- Anchors a guide rail to a hollow aluminium ram whose inside can't be reached.
- The ram has a slot under the rail, open at both ends: 5.6 mm wide through a lip 3 mm thick, then a room 13 mm wide and 7 mm deep.
- The rail has 22 holes, 60 mm apart, for M5 screws. The screws reach 9 mm below the rail's seat.
- Each screw is tightened to 6 N m, a pull of about 6 kN.
- The ram's aluminium must not yield at the lips.
- Three per machine, 450 a year.

Separate nuts would be awkward: 22 of them to line up in a slot that the rail hides. They would also load the aluminium hard. A nut 10 mm long bears on 2 x 2.2 x 10 = 44 mm², and 6 kN on that is 136 MPa. One continuous strip spreads the pull further, though not over the full 60 mm pitch, as it is only 5 mm thick. At 45° from the thread the pull reaches about 5 + 2 x 5 = 15 mm of the slot: 2 x 2.2 x 15 = 66 mm², and about 91 MPa. The ram's 6063-T6 yields at about 170 MPa, so the lips hold.

The strip is 10 x 5 mm flat bar in S235, a stock size. It is sawn to 1,276 mm, drilled, tapped M5 and zinc plated. The ends stand 8 mm past the last holes.

It has 1.5 mm of play on each side in the room, so it slides in easily and follows the rail's holes. Its thread lies 3 to 8 mm below the seat, so a screw reaching 9 mm uses all 5 mm of it.

CAD program (build123d, mm):

```python
"""Z rail strip. Its top face, on z = 0, bears on the slot's lips, 3 mm below the rail's seat."""

from build123d import *

CORE = {5: 4.2, 6: 5, 8: 6.8, 10: 8.5}  # tap drills
TAP_RUNOUT = 3  # the tap drill goes this much deeper
RAIL_PITCH, RAIL_END = 60, 30
RACK_HOLE_PITCH = 125
RAIL_STRIP, RACK_STRIP = (10, 5), (12, 6)  # flat bar of the nut strips
STRIP_END = 8  # from a nut strip's last hole to its end
X_RAIL_L = 2400
X_RACK_L = 2250
Z_RACK_L = 1250
Z_RAIL_L = 1340


def row(count, pitch):
    """Places along a line, centred on zero."""
    return [(k - (count - 1) / 2) * pitch for k in range(count)]


def rail_holes(length):
    """From the rail's middle; the pitch starts at its +x end."""
    return [length / 2 - RAIL_END - k * RAIL_PITCH for k in range(length // RAIL_PITCH)]


X_RAIL_HOLES, Z_RAIL_HOLES = rail_holes(X_RAIL_L), rail_holes(Z_RAIL_L)
STRIPS = {  # section, thread, holes; X strips lie two in a row, so each has half the holes
    "X rail strip": (RAIL_STRIP, 5, row(len(X_RAIL_HOLES) // 2, RAIL_PITCH)),
    "Z rail strip": (RAIL_STRIP, 5, row(len(Z_RAIL_HOLES), RAIL_PITCH)),
    "X rack strip": (RACK_STRIP, 6, row(X_RACK_L // RACK_HOLE_PITCH // 2, RACK_HOLE_PITCH)),
    "Z rack strip": (RACK_STRIP, 6, row(Z_RACK_L // RACK_HOLE_PITCH, RACK_HOLE_PITCH)),
}


def tap(places, size, deep=None, drilled=None):
    """Tapped holes; through, if no depth is given."""
    with Locations(*places):
        Hole(size / 2, deep)
        if deep:
            Hole(CORE[size] / 2, drilled or deep + TAP_RUNOUT)


name = "Z rail strip"

(wide, thick), size, holes = STRIPS[name]
with BuildPart() as strip:
    Box(2 * (holes[-1] + STRIP_END), wide, thick, align=(Align.CENTER, Align.CENTER, Align.MAX))
    tap([Pos(x, 0, 0) for x in holes], size)

result = strip.part
```
